An outdoor electrical box needs a seal between lid and base that keeps it at IP65 from -30 to 70 °C, through years of opening by hand.

The lid has a groove 3.5 mm wide and 6 mm deep, measured from its closing face. Its centre line is a rectangle of 157.4 × 207.4 mm with 6.7 mm corners, about 718 mm round. When the lid is shut, a tongue on the base, 2 mm wide, stands 3.2 mm into this groove. The seal should then be squeezed by 30 to 40%, so that some squeeze remains when latches and hinges give a little. It must stay in the lid when the lid opens.

Two latches and two hinges hold the lid, and together they may be loaded with 80 N. We build 20,000 boxes a year.

The seal is soft foam, made as one closed loop, so there is no joint to leak. The tongue presses on 718 × 2 = 1,436 mm², and 80 N over that is only 0.056 MPa. Solid rubber squeezed as far would push much harder. The foam's own pressure is still to be measured.

It is 4.5 mm thick and fills the bottom of the groove, which leaves the upper 1.5 mm free to guide the tongue. The tongue then sinks 3.2 - 1.5 = 1.7 mm into it, or 38%. Foam filling all 6 mm would be squeezed by 53%, and foam 3.5 mm thick by only 20%.

Its sides follow the groove's slight taper, and it is bonded in, so it stays with the lid.

CAD program (FreeCAD, mm):

```python
"""Gasket. z = 0 is the lid's closing face, and z points into the groove, to its bottom at z = 6."""

import math

import FreeCAD as App
import Part
from FreeCAD import Vector

ROOM_W, ROOM_H, ROOM_R = 150, 200, 3
BOX_DRAFT = 1
SEAL_OUT = 3.7
GASKET_W = 3.5
GROOVE_D = 6
GASKET_T = 4.5


def outline(out, z):
    """The outline of the box's room, grown by out, at height z."""
    x, y, r = ROOM_W / 2 + out, ROOM_H / 2 + out, ROOM_R + out
    cx, cy = x - r, y - r
    up = Vector(0, 0, 1)
    return Part.Wire([
        Part.makeLine(Vector(-cx, -y, z), Vector(cx, -y, z)),
        Part.makeCircle(r, Vector(cx, -cy, z), up, 270, 360),
        Part.makeLine(Vector(x, -cy, z), Vector(x, cy, z)),
        Part.makeCircle(r, Vector(cx, cy, z), up, 0, 90),
        Part.makeLine(Vector(cx, y, z), Vector(-cx, y, z)),
        Part.makeCircle(r, Vector(-cx, cy, z), up, 90, 180),
        Part.makeLine(Vector(-x, cy, z), Vector(-x, -cy, z)),
        Part.makeCircle(r, Vector(-cx, -cy, z), up, 180, 270),
    ])


def room(out, z0, z1, draft=BOX_DRAFT):
    """The box's room from z0 to z1, grown by out at z = 0 and narrowing upwards."""
    slope = math.tan(math.radians(draft))
    return Part.makeLoft([outline(out - z * slope, z) for z in (z0, z1)], True, True)


def seal_ring(width, z0, z1):
    """A ring that is width wide at z = 0 and narrows upwards on both sides."""
    outer = room(SEAL_OUT + width / 2, z0, z1)
    inner = room(SEAL_OUT - width / 2, z0, z1, -BOX_DRAFT)
    return outer.cut(inner)


result = seal_ring(GASKET_W, GROOVE_D - GASKET_T, GROOVE_D)
Part.show(result)
```
